Pressed on the shaft of a small 3 V motor, this worm drives the first wheel of a toy's gearbox at 9,600 rpm and must hold the train still when the motor is off. Distances run along the shaft from the face of the motor can: the shaft is 2 mm thick with a straight knurl and ends at 9 mm, and nothing may come nearer to the can than 2 mm. The wheel, of acetal, has 28 straight teeth of module 0.5 and must advance one tooth a turn; its axis crosses at right angles at 9.3 mm, 9.55 mm to the side. A locked train puts 8 N of thrust on the thread. The toy runs indoors with a drop of oil; 100,000 a year.

One tooth a turn means a single start, with a lead of π × 0.5 = 1.57 mm. On a pitch diameter of 5 mm the lead angle is 5.7°, so friction above about 0.1 keeps the wheel from driving it. Oiled acetal can fall to that or below, so the thread alone is not sure to hold the train. At a friction of 0.05 the 8 N would turn the worm with 8 × 2.5 × tan(5.7° − 3.05°) = 0.9 mN m, which the motor's magnets and brushes would have to hold. Load an oiled train with the motor off before the mould is cut; if it creeps, the worm needs a larger pitch diameter, and the wheel's axis moves out with it. The thread is right-handed.

Acetal moulds the thread to size. On a wheel of acetal it squeaks and wears when dry, so the drop of oil is a must. The mould parts along the axis: flanks at 20° are much steeper than the lead angle, so beside the parting line they catch by only some 0.03 mm, and acetal springs past that. A pin on a slide forms the bore.

The worm runs from 2.5 to 12.5 mm, which puts thread on both sides of the mesh at 9.3 mm. Between the lead-ins, the 1.91 mm bore grips some 6 mm of knurled shaft with 0.09 mm of interference. The root diameter of 3.75 mm leaves a 0.9 mm wall round it. Backlash of 0.18 mm allows for straight wheel teeth against a slanted thread.

CAD program (build123d, mm):

```python
"""Worm. Single start, right hand; z from the face of the motor can."""

import math
from build123d import *

LEAD_IN = 0.3
GRIP = 0.09  # push fits, on the diameter
MOTOR_SHAFT = 2
MODULE = 0.5
PRESSURE = 20
WORM_BACKLASH = 0.18
WORM_PITCH_D, WORM_L, WORM_FROM, WORM_MESH = 5, 10, 2.5, 9.3  # from and mesh: along the shaft from the can's face
WORM_LEAD = math.pi * MODULE
BASE = (Align.CENTER, Align.CENTER, Align.MIN)


def tan(degrees):
    return math.tan(math.radians(degrees))


def seat(d, mouth, end):
    """A straight hole with a lead-in at its mouth."""
    with Locations(Location((0, 0, mouth), (180 * (end < mouth), 0, 0))):
        Cylinder(d / 2, abs(end - mouth), align=BASE, mode=Mode.SUBTRACT)
        Cone(d / 2 + LEAD_IN, d / 2, LEAD_IN, align=BASE, mode=Mode.SUBTRACT)


tip_r, root_r = WORM_PITCH_D / 2 + MODULE, WORM_PITCH_D / 2 - 1.25 * MODULE
gap = [(r, (WORM_LEAD + WORM_BACKLASH) / 4 + (r - WORM_PITCH_D / 2) * tan(PRESSURE)) for r in (root_r, tip_r + 0.1)]
with BuildPart() as groove:
    with BuildSketch(Plane.XZ):
        Polygon(*[(r, -half) for r, half in gap], *reversed(gap), align=None)
    sweep(path=Edge.make_helix(WORM_LEAD, WORM_LEAD, root_r), is_frenet=True)
with BuildPart() as worm:
    with Locations((0, 0, WORM_FROM)):
        Cylinder(tip_r, WORM_L, align=BASE, rotation=(0, 0, 45))
    for k in range(-5, 3):
        with Locations((0, 0, WORM_MESH + k * WORM_LEAD)):
            add(groove.part, mode=Mode.SUBTRACT)
    seat(MOTOR_SHAFT - GRIP, WORM_FROM, WORM_FROM + WORM_L)

result = worm.part
```
